Running at up to 2,840 rpm on a fixed, hardened 2 mm pin, this greased pinion passes 0.04 N m at stall from the first to the second stage of a winch servo. Take the thrust face below it as z = 0. A brass wheel 1.2 mm thick, from z = 0.1 to 1.3, must turn with it. Its own teeth drive a 48-tooth wheel of module 0.3, profile shift -0.3, which lies from z = 1.9 to 3.4 with its axis 9 mm away; the ratio is 4:1. The next gear on the pin starts at z = 4.1, with a 0.1 mm shim between. We build 20,000 servos a year.

A ratio of 4:1 against 48 teeth gives 12 teeth. Shifted by +0.3, they keep the 9 mm centres and avoid undercut.

The pinion is its own bearing, so I turn it from phosphor bronze, which runs well in grease on hardened steel. The bore is reamed to 2.05 mm. The roots lie on 3.03 mm, which leaves a wall of 0.49 mm. At stall the teeth carry 0.04 N m / 1.8 mm = 22 N.

It is 3.8 mm long, so with the shim it keeps 0.2 mm of float in all. The last 1.2 mm is turned down to 3.8 mm across the tips. The hob cuts straight through this stub, so the shortened teeth key the brass wheel, and the step they leave is the shoulder it is pressed against. That leaves 2.6 mm of full teeth to cover the mating wheel's 1.5 mm.

The part in build123d (millimetres):

```python
"""First pinion, drawn upside down: z = 0 is its face under the shim, 3.9 mm above the thrust face, and the wheel's stub points up."""

from math import acos, cos, pi, radians, sin, tan
from build123d import *

PINION_1 = (0.3, 12, 0.3)
PRESSURE_ANGLE = 20


def tip_d(gear):
    module, teeth, shift = gear
    return module * (teeth + 2 + 2 * shift)


def root_d(gear):
    module, teeth, shift = gear
    return module * (teeth - 2.5 + 2 * shift)


LEAD_IN = 0.3
BREAK = 0.1
PIN_D = 2
GEAR_PLAY = 0.05
GEAR_BORE = PIN_D + GEAR_PLAY
FACE_1 = 1.2
PINION_1_L = 3.8
STUB_1_D = 3.8


def turned(profile):
    """The solid of a closed (diameter, z) profile."""
    with BuildPart() as p:
        with BuildSketch(Plane.XZ):
            Polygon(*[(d / 2, z) for d, z in profile], align=None)
        revolve(axis=Axis.Z)
    return p.part


def polar(r, angle):
    return r * cos(angle), r * sin(angle)


def half_tooth(gear, r, backlash=0):
    """Half the angle that an involute tooth takes up at radius r."""
    module, teeth, shift = gear
    a = radians(PRESSURE_ANGLE)
    b = acos(min(1, module * teeth / 2 * cos(a) / r))
    return (pi / 2 + 2 * shift * tan(a) - backlash / module) / teeth + tan(a) - a - tan(b) + b


def toothed(gear, backlash=0):
    """Outline of a spur gear with round roots, one tooth on +x."""
    module, teeth, _ = gear
    root, tip = root_d(gear) / 2, tip_d(gear) / 2
    start = max(root + module / 4, module * teeth / 2 * cos(radians(PRESSURE_ANGLE)))
    radii = [start + (tip - start) * (k / 4) ** 1.5 for k in range(5)]
    halves = [half_tooth(gear, r, backlash) for r in radii]
    with BuildLine() as tooth:
        for side in (-1, 1):
            Spline(*[polar(r, side * h) for r, h in zip(radii, halves)])
        ThreePointArc(polar(tip, -halves[-1]), (tip, 0), polar(tip, halves[-1]))
        ThreePointArc(polar(start, halves[0]), polar(root, pi / teeth), polar(start, 2 * pi / teeth - halves[0]))
    outline = Face(Wire([edge.rotate(Axis.Z, 360 * k / teeth) for k in range(teeth) for edge in tooth.edges()]))
    return outline if outline.normal_at().Z > 0 else -outline


def stepped_blank(d, length, bore, stub_d=None, stub_l=0, mouth=LEAD_IN):
    """A pinion before hobbing, or a bush. Its stub, at the upper end, is pressed in as far as the shoulder; the bore's lead-in is at that end too."""
    nose = [(d, length - stub_l), (stub_d, length - stub_l), (stub_d, length - LEAD_IN), (stub_d - LEAD_IN, length)] if stub_d else [(d, length - BREAK), (d - 2 * BREAK, length)]
    return [(bore, 0), (d - 2 * BREAK, 0), (d, BREAK), *nose, (bore + 2 * mouth, length), (bore, length - mouth)]


PINION_1_BLANK = stepped_blank(tip_d(PINION_1), PINION_1_L, GEAR_BORE, STUB_1_D, FACE_1)
blank = PINION_1_BLANK
gear = PINION_1
backlash = 0
socket = None

with BuildPart() as p:
    add(turned(blank))
    face = max(z for d, z in blank if d > root_d(gear))
    with BuildSketch():
        Circle(tip_d(gear))
        add(toothed(gear, backlash), mode=Mode.SUBTRACT)
    extrude(amount=face, mode=Mode.SUBTRACT)
    if socket:
        with BuildSketch():
            Polygon(*socket, align=None)
        extrude(amount=max(z for d, z in blank), mode=Mode.SUBTRACT)

result = p.part
```
